When a loaded platform is pushed sideways, two rods under it should find support. Design the fixed part that receives one rod; two per robot make 800 a year.

The base plate is the datum, and the rod's axis is vertical. The rod is 15.7 mm in diameter and hangs 115 mm down from the platform's steel plate. In service that plate's underside moves between 146 and 226 mm above the base; the extreme stops are at 140 and 229 mm. The rod must stay guided throughout and must never touch bottom. It should slide without grease, with about 0.3 mm of play, because the lift itself sets the platform's position. The nearest neighbour's face is 20 mm from the axis.

A shove against the load from the side can put 280 N on one rod. Air must be able to escape as the rod sinks.

This is a turned part throughout: a 35 mm bar of 6061, 140 mm high, anodised. The height equals the platform plate's lowest position, so the column's top also backs up the lower stop.

The top is reamed to 18 mm for a 25 mm long dry bush with a 16 mm bore, which gives the 0.3 mm of play. At the upper stop the rod's end is 114 mm above the base, just below the bush, so the bush is always filled. Under it a 17 mm bore runs to 120 mm depth. At the lower stop the rod still has 5 mm below it. A 3 mm cross hole near the bottom lets the air out.

One M8 thread in the foot holds the column from below. 280 N at the top makes 39 N m; over the 17.5 mm radius that pulls the screw with 2.2 kN, which an M8 carries easily.

The model, in FreeCAD:

```python
"""Guide column."""

import FreeCAD as App
import Part
from FreeCAD import Vector

UP = Vector(0, 0, 1)
DOWN = Vector(0, 0, -1)
LEFT = Vector(-1, 0, 0)
LEAD_IN = 0.5
BUSH_OD = 18
LOW_RISE = 96
PIN_H = 25
OVER_BOTTOM = 6
COLUMN_D = 35
COLUMN_BORE = 17
COLUMN_DEEP = 120
GUIDE_BUSH_L = 25
COLUMN_H = 2 * PIN_H + LOW_RISE - OVER_BOTTOM

column = Part.makeCylinder(COLUMN_D / 2, COLUMN_H)
column = column.makeChamfer(LEAD_IN, [e for e in column.Edges if isinstance(e.Curve, Part.Circle)])

top = Vector(0, 0, COLUMN_H)
bore_end = Vector(0, 0, COLUMN_H - COLUMN_DEEP)
cross_hole = Vector(COLUMN_D / 2, 0, COLUMN_H - COLUMN_DEEP + 3)
mouth = BUSH_OD + 2 * LEAD_IN

holes = [
    # Bore with its drill point
    Part.makeCylinder(COLUMN_BORE / 2, COLUMN_DEEP, top, DOWN),
    Part.makeCone(COLUMN_BORE / 2, 0, 0.3 * COLUMN_BORE, bore_end, DOWN),
    # M8 in the foot
    Part.makeCylinder(8 / 2, COLUMN_H - COLUMN_DEEP, Vector(0, 0, 0), UP),
    # Cross hole into the bore
    Part.makeCylinder(3 / 2, (COLUMN_D - COLUMN_BORE) / 2 + 1, cross_hole, LEFT),
    # Bush seat with its lead-in
    Part.makeCylinder(BUSH_OD / 2, GUIDE_BUSH_L, top, DOWN),
    Part.makeCone(mouth / 2, mouth / 2 - 1, 1, top, DOWN),
]
for hole in holes:
    column = column.cut(hole)

result = column.removeSplitter()
Part.show(result)
```
